- Backbone of a scrubbing deck: spans the roller brush, joins the deck's two end plates and hangs from the lift.
- Datum: roller axis at mid-length. x to the left, y rearward, z up.
- Roller: 70 mm diameter, 330 long. It draws out to the right, as does a litter tray; its back slopes from y 49.5, z 21 to y 79, z -25.
- Spray tube: 8 mm, along x at y -32, z 32.
- Left end plate: inner face at x 170, fixing holes at y ±19, z 30. Right: x -170, y ±19, z 54.
- Lift: two rods with M5 ends stand at x ±100, y 41, z 43. A link's feet stand at x ±29 with M4 holes, and a screw between them is driven from below.
- Load: the lift can pull 300 N at the link while the ends are held.
- Constant spray with detergent; 2,000 a year.

Lifting with the ends stuck bends the hood with 150 N x 141 mm = 21 N m. A flat 2 mm sheet 96 mm wide would see 330 MPa, above the yield of 304. Folding the front edge down 36 mm and the rear 24 mm brings that to about 23 MPa, and the walls also keep the spray in. The rear wall is the shorter because the litter tray slides out past it.

The top lies at z 43, level with the rods' feet, which leaves 6 mm over the roller. The left end flange folds down to its plate. The right one folds up, so nothing hangs in the way when the roller draws out.

The sheet is laser cut and bent, as 2,000 a year won't pay for a stamping die. The holes for the end plates and the link are 4 mm, for pressed-in studs. Passivating restores the cut edges.

CAD program (build123d, mm):

```python
"""Hood. The brief's datum, the roller's axis at mid-length, lies at x 0, y -118, z 35 here; the axes point the same ways."""

import math
from build123d import *

X, Y, Z = Vector(1, 0, 0), Vector(0, 1, 0), Vector(0, 0, 1)
SIDES = (1, -1)  # left, right
PLATE, SHEET = 3, 2  # steel of the end plates and of this hood
CLEAR = {3: 3.4, 4: 4.5, 5: 5.5, 6: 6.6, 8: 9}  # clearance holes
DECK_Z = 156
ROD_X = 100
GUIDE_RISE = 78
STIRRUP_X = 29
DECK_LIFT = Vector(0, -77, DECK_Z - GUIDE_RISE)
ROLLER_Y = -118
HOOD_X, HOOD_FRONT, HOOD_BACK, HOOD_TOP = 170, -160, -64, DECK_LIFT.Z
HOOD_BOLTS = [(s * HOOD_X, ROLLER_Y + d, z) for s, z in zip(SIDES, (65, 89)) for d in (-19, 19)]


def cut(*tools):
    add(list(tools), mode=Mode.SUBTRACT)


def outline(corners):
    """A closed wire on XY through corners (u, v), rounded corners (u, v, radius) and curves [(u, v), ...]."""
    ends = [(Vector(c[0]), Vector(c[-1])) if isinstance(c, list) else (Vector(c[:2]),) * 2 for c in corners]
    runs = []
    for k, c in enumerate(corners):
        here = ends[k][0]
        if isinstance(c, list):
            runs.append((*ends[k], Edge.make_spline([Vector(p) for p in c])))
        elif len(c) > 2 and c[2]:
            a, b = (ends[k - 1][1] - here).normalized(), (ends[(k + 1) % len(ends)][0] - here).normalized()
            half = math.acos(a.dot(b)) / 2
            p, q = here + a * (c[2] / math.tan(half)), here + b * (c[2] / math.tan(half))
            runs.append((p, q, Edge.make_three_point_arc(p, here + (a + b).normalized() * (c[2] / math.sin(half) - c[2]), q)))
        else:
            runs.append((here, here, None))
    edges = []
    for (_, end, edge), (start, _, _) in zip(runs, runs[1:] + runs[:1]):
        edges += [edge] * (edge is not None) + ([Edge.make_line(end, start)] if (start - end).length > 1e-6 else [])
    return Wire(edges)


def inset(corners, by):
    """The same corners, moved inward."""
    points = [Vector(c[:2]) for c in corners]
    turn = math.copysign(1, sum(a.cross(b).Z for a, b in zip(points, points[1:] + points[:1])))
    moved = []
    for c, before, here, after in zip(corners, points[-1:] + points, points, points[1:] + points[:1]):
        a, b = (here - before).normalized(), (after - here).normalized()
        p = here + Z.cross(a + b) * (turn * by / (1 + a.dot(b)))
        moved.append((p.X, p.Y, *(max(r - by * turn * math.copysign(1, a.cross(b).Z), 0.2) for r in c[2:] if r)))
    return moved


def rect(u0, u1, v0, v1, radius=0):
    return [(u0, v0, radius), (u1, v0, radius), (u1, v1, radius), (u0, v1, radius)]


def across(axis, at):
    """The sketch plane across an axis: (y, z) on "x", (x, z) on "y", (x, y) on "z"."""
    return {"x": Plane((at, 0, 0), Y, X), "y": Plane((0, at, 0), X, -Y), "z": Plane((0, 0, at), X, Z)}[axis]


def blend(axis, *levels):
    """A ruled loft through levels (place along the axis, corners)."""
    return Solid.make_loft([across(axis, at) * outline(corners) for at, corners in levels], ruled=True)


def prism(axis, corners, start, end, draft=0):
    """An outline extruded from start to end; with draft it narrows toward the end."""
    if draft:
        return blend(axis, (start, corners), (end, inset(corners, abs(end - start) * math.tan(math.radians(draft)))))
    return Solid.extrude(across(axis, start) * Face(outline(corners)), {"x": X, "y": Y, "z": Z}[axis] * (end - start))


def rod(at, way, d, length, draft=0):
    """A cylinder from a point; with draft it narrows toward its far end."""
    plane = Plane(origin=at, z_dir=way)
    if draft:
        return Solid.make_cone(d / 2, d / 2 - length * math.tan(math.radians(draft)), length, plane)
    return Solid.make_cylinder(d / 2, length, plane)


def holes(points, way, d, reach=PLATE + 1):
    """Through holes in a wall that lies within reach of the points."""
    cut(*(rod(Vector(p) - way * reach, way, d, 2 * reach) for p in points))


def folded(axis, path, thickness, start, end):
    """Sheet metal that follows a path, with its thickness to the path's left and an inner bend radius of one thickness."""
    points = [Vector(p) for p in path]
    ways = [(b - a).normalized() for a, b in zip(points, points[1:])]
    near, far = [], []
    for p, a, b in zip(points, ways[:1] + ways, ways + ways[-1:]):
        q, turn = p + Z.cross(a + b) * (thickness / (1 + a.dot(b))), round(a.cross(b).Z)
        near.append((p.X, p.Y, {1: 2, 0: 0, -1: 1}[turn] * thickness))
        far.append((q.X, q.Y, {1: 1, 0: 0, -1: 2}[turn] * thickness))
    return prism(axis, near + far[::-1], start, end)


def tool_holes(lift, stirrup_hole=4):
    holes([lift + X * s * ROD_X for s in SIDES], Z, CLEAR[5])
    holes([lift + X * s * STIRRUP_X for s in SIDES], Z, stirrup_hole)
    holes([lift], Z, 10)  # for the screw in the actuator's rod


edge, front, back = HOOD_X - 2 * SHEET, HOOD_FRONT + 2 * SHEET, HOOD_BACK - 2 * SHEET
with BuildPart() as part:
    add(prism("z", rect(-edge, edge, front, back), HOOD_TOP - SHEET, HOOD_TOP))
    add(folded("x", [(HOOD_BACK, 54), (HOOD_BACK, HOOD_TOP), (HOOD_FRONT, HOOD_TOP), (HOOD_FRONT, 42)], SHEET, -edge + 2, edge - 2))
    add(folded("y", [(HOOD_X, 58), (HOOD_X, HOOD_TOP), (edge - 5, HOOD_TOP)], SHEET, ROLLER_Y - 26, ROLLER_Y + 26))
    add(folded("y", [(-HOOD_X, 96), (-HOOD_X, HOOD_TOP - SHEET), (5 - edge, HOOD_TOP - SHEET)], SHEET, ROLLER_Y - 26, ROLLER_Y + 26))  # up, so that the brush draws out under it
    holes(HOOD_BOLTS, X, 4)
    tool_holes(DECK_LIFT)

result = part.part
```
